In a pressure gauge, a toothed sector swings 27° and drives the pointer's pinion. Please design the axle it swings on.

Two fixed plates, each 1.21 mm thick and 6.5 mm apart, have reamed 2 mm bearings. Count heights forward from the rear plate's inner face. The sector is 1.21 mm thick, with a 2.5 mm bore and a 5.6 mm hub, and its back must lie at 2.2 mm. It has to run true and stay square to the axle.

The loads are small. A hairspring's 0.9 N mm is balanced by a push on the sector's own tail, 4.2 mm out: about 0.2 N. Friction and play matter more, because the whole gauge may err by only 1.5% of its range.

Another shaft crosses 0.7 mm behind the rear plate, and the dial lies 0.8 mm before the front one. There is no oil, and it must turn freely from -60 to +60 °C. We make 8,000 gauges a year.

With about 0.2 N to carry, free running and a true sector decide the shape.

Both journals are 1.96 mm, which gives 0.04 mm of play in the bearings. The shoulders between them are 6.2 mm apart, so the axle has 0.3 mm of end shake and can't bind between the plates. The journals end flush with the plates' outer faces. Even pushed fully back, the axle clears the crossing shaft by more than 0.5 mm.

The sector rests on a 3.5 mm collar that ends at 2.2 mm and keeps it square. Its seat is 2.525 mm, a press fit of 0.025 mm in the 2.5 mm bore. The end of the seat tapers to 2.425 mm, so the sector starts straight. The fit only has to hold position, since the working torque passes from tail to teeth within the sector.

It is turned from 303 bar, which cuts cleanly. Journals and seat are made in one chucking, so they share one axis.

The part in build123d (millimetres):

```python
"""Sector arbor."""

from math import radians, sin
from build123d import *

LAND_Z = 26.5
SEAT_Z = 13
DISH = 1.2
NIPPLE_H = 4.3
PAD_H = 2.5
LEAF_T = 0.46
PLATE_T = 1.21
PLATE_GAP = 6.5
BEARING_D = 2
PLAY, END_SHAKE, TIGHT, LEAD_IN = 0.04, 0.3, 0.025, 0.1  # fits
ROCKER_TILT = 12
CRANK = 5
ARM = 6.5
BALL_D = 2.5
ARBOR_D = 3.5
SECTOR_T = 1.21
SECTOR_BORE = 2.5
CAPSULE_Z = SEAT_Z + NIPPLE_H + DISH
PAD_Z = CAPSULE_Z + DISH
ROCKER_Z = PAD_Z + PAD_H + BALL_D / 2 + CRANK * sin(radians(ROCKER_TILT))
REAR_Z = LAND_Z + LEAF_T
WORKS_Z = REAR_Z + PLATE_T
SECTOR_H = round(ROCKER_Z + ARM - SECTOR_T / 2 - WORKS_Z, 1)


def turned(*outline):
    """A solid of revolution about Z, from the (diameter, z) corners of its outside."""
    with BuildPart() as body:
        with BuildSketch(Plane.XZ):
            Polygon((0, outline[0][1]), *[(d / 2, z) for d, z in outline], (0, outline[-1][1]), align=None)
        revolve(axis=Axis.Z)
    return body.part


def stepped(start, *steps):
    """The corners of a shaft that begins at z = start and has each (diameter, z of its end) in turn."""
    corners = []
    for (d, end), (next_d, _) in zip(steps, [*steps[1:], (0, 0)]):
        corners += [(d, start), (d, end - 2 * LEAD_IN), (d - LEAD_IN, end)] if d - next_d > 0.5 else [(d, start), (d, end)]
        start = end
    return corners


ARBOR = stepped(-PLATE_T, (BEARING_D - PLAY, END_SHAKE / 2), (ARBOR_D, SECTOR_H), (SECTOR_BORE + TIGHT, PLATE_GAP - END_SHAKE / 2),
                (BEARING_D - PLAY, PLATE_GAP + PLATE_T))

result = turned(*ARBOR)
```
